Lower half of a two-handed toy remote. Datum: middle of the case at its seam; x right, y forward, z down, mm.

- **Upper half:** outline 131 x 83. Four posts, 5.2 across for 2.6 x 8 screws, come down to z 5 at x ±51.5, y 29 and x ±55, y −31.
- **Board:** 94 x 62, underside at z −1.8. Screw holes at x ±42, y −5.5. It may also rest at x ±24, y 22 and −24.
- **Cell holder:** 52 x 24.5, hanging under the board to z 10.2. The owner changes cells from below.
- **Door:** 81 x 32 x 1.8, flush with the underside. Two cups, 8.6 across, reach 4.2 in from its face at x ±34.5. Each has a captive M2.5 x 8 screw with a 5 mm washer under the cup, and takes a brass insert 3.5 x 4.
- **Infrared lamp:** 5 across, on the seam at x 0, looking forward.

Room below the seam: 16. It gets dropped from a table. 100,000 a year.

Drops and 100,000 a year point to injection-moulded ABS, 1.8 mm thick, opening straight down from the seam. The floor lies at z 13.5, which leaves room for the holder and door. Its edge is bevelled over 8 mm for the fingers.

- **Door:** it lies in a recess 0.2 mm larger all round, over a 56 x 28 opening for the cells. A nick at each end takes a finger nail. The recess is as deep as the wall is thick, so a raised floor of 1.5 mm closes it on the inside.
- **Inserts:** each sits in a closed boss 8 mm across, so a screw can't reach the board. A recess between the insert and the cup, 5.4 across, gives the captive washer its room.
- **Board:** two screw posts and four rests rise past the seam, so key presses don't bend it.
- **Closing:** four wells from below take the screws and fit round the upper half's posts.

Half a notch at the front edge frees the lamp. Post and rib roots are rounded by 0.5 mm for the drops. Rounds at the floor's inner face alone, z 11.7, would leave sharp corners in two places:

- **Screw posts:** they would stand half on the raised floor, at z 10.2. So a lug of that floor, 7 wide and 3.5 long, carries the rest of each post, and the root is rounded there. The bosses over the door's cups are 11.2 across, with walls of 1.1, to stay clear of that round. The plastic is 3.3 thick at the lugs, and may show a slight sink mark beside the door.
- **Wells' bosses:** all four run into the bevelled wall. There the corners are still sharp, and must be rounded by 0.5 mm too before the mould is made.

CAD program (CadQuery, mm):

```python
"""Remote bottom. It is drawn from the brief's datum with w, the brief's z, down from the seam, and mirrored at the end: in the result z points up, and the floor lies at z -13.5."""

import math
import cadquery as cq

WALL = 1.8
DRAFT = 1.0
RIB_DRAFT = 0.6
CORNER_R, ROOT_R = 0.9, 0.5  # inside corners: between walls, and at the roots of bosses and ribs
SUNK = 0.02  # a screw post's root starts this far inside the raised floor, so that no faces coincide
ROOT = -1.5  # skins begin this far beyond the parting
TOP = 50  # above every shell
GAP = 0.2  # between mouldings that nest or run
PRESS = 0.06  # the insert is half of this over its hole
PILOT_D, CLEAR_D = 2.08, 2.9
POST_D, SPIGOT = 5.2, 1.0
WELL_D, WELL_BOSS_D, WELL_SEAT = 5.4, 8, 2.9
INSERT = (3.5, 4)
RECESS, DOOR_BOSS = (5.4, 2.7), (8, 9.1)  # diameter, depth
REMOTE_SEAM = 13.5
REMOTE_BEVEL = 8
REMOTE = [(0, -36.5), (28, -36.5), (33, -42, 3), (57, -42, 4), (66, -32, 4), (58, 12, 6), (60.5, 27, 4), (52, 41, 4), (30, 41), (28, 39), (0, 39)]
REMOTE_BOARD_Z = 15.3
REMOTE_BOARD_HOLES = [(42, -5.5), (-42, -5.5)]
REMOTE_RESTS = [(24, 22), (24, -24)]
REMOTE_SCREWS = [(side * u, v, -4) for u, v in ((51.5, 29), (55, -31)) for side in (1, -1)]
POST_LUG = (3.5, 1.2, 2)  # of the raised floor, under a screw post: half width and reach, corner radius at its root and at its end
HATCH = (28, 14)
HATCH_SCREWS = [(34.5, 0), (-34.5, 0)]
HATCH_SEAT = 4.2
HATCH_NICK = (6, 0.6, 1.4)  # at each end of the door, for a finger nail and the door's gate mark: length, width, depth
EMITTER_D = 5


def tan(degrees):
    return math.tan(math.radians(degrees))


def mirrored(half):
    """An outline from its half on the +u side."""
    return [*half, *((-p[0], *p[1:]) for p in reversed(half) if p[0])]


def paired(spots):
    return [(side * u, v) for u, v in spots for side in (1, -1)]


def oblong(u0, u1, v0, v1, *radius):
    return [(u0, v0, *radius), (u1, v0, *radius), (u1, v1, *radius), (u0, v1, *radius)]


def corners(points):
    """Each corner's place, the directions into it and out of it, and its radius."""
    found = []
    for before, p, after in zip([points[-1], *points], points, [*points[1:], points[0]]):
        at = cq.Vector(p[0], p[1], 0)
        a = (at - cq.Vector(before[0], before[1], 0)).normalized()
        b = (cq.Vector(after[0], after[1], 0) - at).normalized()
        found.append((at, a, b, p[2] if len(p) > 2 else 0))
    return found


def grown(points, by, least=0.0):
    """The outline (u, v, corner radius), anticlockwise, moved outward."""
    out = []
    for at, a, b, radius in corners(points):
        moved = at + cq.Vector(a.y + b.y, -a.x - b.x, 0) * (by / (1 + a.dot(b)))
        if radius:
            radius = max(radius + math.copysign(1, a.cross(b).z) * by, least)
        if a.dot(b) < 1 - 1e-9:
            out.append((moved.x, moved.y, radius) if radius > 0.05 else (moved.x, moved.y))
    return out


def outline(points, w):
    path = cq.Workplane("XY", origin=(0, 0, w))
    for i, (at, a, b, radius) in enumerate(corners(points)):
        half_cos = math.sqrt((1 + a.dot(b)) / 2)
        setback = radius * abs(a.cross(b).z) / (1 + a.dot(b))
        start, end = at - a * setback, at + b * setback
        path = path.lineTo(start.x, start.y) if i else path.moveTo(start.x, start.y)
        if radius:
            middle = at + (b - a).normalized() * (radius / half_cos - radius)
            path = path.threePointArc((middle.x, middle.y), (end.x, end.y))
    return path.close().val()


def taper(points, low, high, lean=DRAFT, true_at=0, least=0.1):
    """A loft along w, true to its outline at one level. It narrows upward, or widens if it leans the other way. Its round corners keep the least radius."""
    sections = [outline(grown(points, (true_at - w) * tan(lean), least), w) for w in (low, high)]
    return cq.Workplane(obj=cq.Solid.makeLoft(sections, True))


def pit(points, floor):
    """What is cut from outside down to that level."""
    return taper(points, floor, TOP, -DRAFT, floor)


def rooted(body, level, radius=ROOT_R):
    """A boss or rib with its root rounded into a flat wall, whose inside lies at that level."""
    box, margin = body.val().BoundingBox(), 2 * radius
    plate = cq.Workplane("XY", origin=(box.center.x, box.center.y, level)).box(
        box.xlen + 2 * margin, box.ylen + 2 * margin, WALL, centered=(True, True, False)
    )
    boss = body.union(plate)
    level_faces = [face for face in boss.faces("|Z").vals() if abs(face.Center().z - level) < 0.01]
    wall = max(level_faces, key=lambda face: face.outerWire().Length())
    return boss.newObject(wall.innerWires()[0].Edges()).fillet(radius)


def cone(at, d, low, high, draft=0.0):
    """A round feature along w, d across at its low end."""
    foot, up = cq.Vector(at[0], at[1], low), cq.Vector(0, 0, 1)
    if draft:
        return cq.Workplane(obj=cq.Solid.makeCone(d / 2, d / 2 - (high - low) * tan(draft), high - low, foot, up))
    return cq.Workplane(obj=cq.Solid.makeCylinder(d / 2, high - low, foot, up))


def hole(at, d, low, high=TOP):
    """A hole that the cavity forms, d across at its low end."""
    return cone(at, d, low, high, -RIB_DRAFT)


def tube(at, d, bore, low):
    """A boss that stands inside a shell, from that level up to its wall. Its bore narrows with the draft."""
    return cone(at, d, low, TOP, -RIB_DRAFT).cut(cone(at, bore, low - 0.1, TOP + 1, RIB_DRAFT))


def post(at, low):
    return tube(at, POST_D, PILOT_D, low)


def screw_boss(u, v, w):
    return cone((u, v), WELL_BOSS_D, -w, TOP, -RIB_DRAFT).cut(cone((u, v), POST_D + GAP, -w - 1, SPIGOT - w))


def well(u, v, w):
    return hole((u, v), WELL_D, WELL_SEAT - w).union(cone((u, v), CLEAR_D, -w - 2, WELL_SEAT - w))


def insert_seat(at, face):
    """Under a door that lies on that face: the retaining washer's recess, and the hole of the insert."""
    floor = face - RECESS[1]
    return hole(at, RECESS[0], floor).union(cone(at, INSERT[0] - PRESS / 2, floor - INSERT[1] - 1, floor))


def insert_boss(at, face):
    return cone(at, DOOR_BOSS[0], face - DOOR_BOSS[1], TOP, -RIB_DRAFT)


def beyond():
    return cq.Workplane("XY", origin=(0, 0, -80)).box(800, 800, 80, centered=(True, True, False))


def remote_half(inset):
    """A half of the case with its bevelled edge, moved in by inset."""
    knee = REMOTE_SEAM - REMOTE_BEVEL - inset / 4
    lower = taper(grown(mirrored(REMOTE), -inset), ROOT, knee)
    upper = taper(
        grown(mirrored(REMOTE), -inset - knee * tan(DRAFT), 0.1),
        knee, REMOTE_SEAM - inset, 28, knee, CORNER_R + 0.1 if inset else 0.1,
    )
    return lower.union(upper)


def hatch_outline(by):
    u, v = HATCH_SCREWS[0][0] + 6 + by, HATCH[1] + 2 + by
    return oblong(-u, u, -v, v, 3 + by)


def raised_floor():
    """The outline of the floor over the door's recess, with a lug under each of the board's screw posts."""
    (low, high), (u, v), (half, inner, outer) = hatch_outline(1.5)[1:3], REMOTE_BOARD_HOLES[0], POST_LUG
    return mirrored([(0, low[1]), low, (low[0], v - half, inner), (u + half, v - half, outer), (u + half, v + half, outer), (low[0], v + half, inner), high, (0, high[1])])


def emitter_notch():
    return cq.Workplane("XZ", origin=(0, REMOTE[-1][1] + 1, 0)).circle((EMITTER_D + 0.4) / 2).extrude(5)


def remote_skin():
    top = REMOTE_SEAM
    (length, width, depth), end = HATCH_NICK, hatch_outline(GAP)[1][0]
    skin = (
        remote_half(0)
        .cut(pit(hatch_outline(GAP), top - WALL))
        .cut(pit(oblong(-HATCH[0], HATCH[0], -HATCH[1], HATCH[1], 1), top - 5))
        .cut(pit(oblong(-end - width, end + width, -length / 2, length / 2), top - depth))
    )
    for at in HATCH_SCREWS:
        skin = skin.cut(hole(at, 9, top - HATCH_SEAT)).cut(insert_seat(at, top - HATCH_SEAT))
    for at in [*REMOTE_BOARD_HOLES, *paired(REMOTE_RESTS)]:
        skin = skin.union(cone(at, POST_D + 2, -3, 0))
    for joint in REMOTE_SCREWS:
        skin = skin.cut(well(*joint))
    return skin


def hatch_boss(at, cup, ledge):
    """The cup around a door screw's seat, with the insert's boss on it."""
    boss = rooted(cone(at, 11.2, cup, TOP, -RIB_DRAFT), ledge).union(insert_boss(at, REMOTE_SEAM - HATCH_SEAT))
    root = [
        edge for edge in boss.edges("%CIRCLE").vals()
        if abs(edge.Center().z - cup) < 0.01 and edge.radius() < DOOR_BOSS[0] / 2 + 0.7
    ]
    return boss.newObject(root).fillet(ROOT_R)


def remote_room():
    top = REMOTE_SEAM
    ledge, cup = top - 2 * WALL + 0.3, top - HATCH_SEAT - 1.5
    room = remote_half(WALL).faces(">Z").edges().fillet(CORNER_R).union(emitter_notch()).union(beyond())
    for joint in REMOTE_SCREWS:
        room = room.cut(rooted(screw_boss(*joint), top - WALL))
    room = room.cut(rooted(taper(raised_floor(), ledge, top - WALL, -RIB_DRAFT, ledge), top - WALL))
    for at in HATCH_SCREWS:
        room = room.cut(hatch_boss(at, cup, ledge))  # their roots stay clear of the screw posts'
    for at in paired(REMOTE_RESTS):
        room = room.cut(rooted(post(at, REMOTE_SEAM - REMOTE_BOARD_Z), top - WALL))
    for at in REMOTE_BOARD_HOLES:
        board_post = rooted(post(at, REMOTE_SEAM - REMOTE_BOARD_Z), ledge + SUNK)
        room = room.cut(cone(at, POST_D + 1.5, -3, TOP + 1).intersect(board_post))  # trimmed round, to stay within the lugs
    return room


skin = remote_skin()
room = remote_room()

result = skin.cut(room).mirror("XY")
```
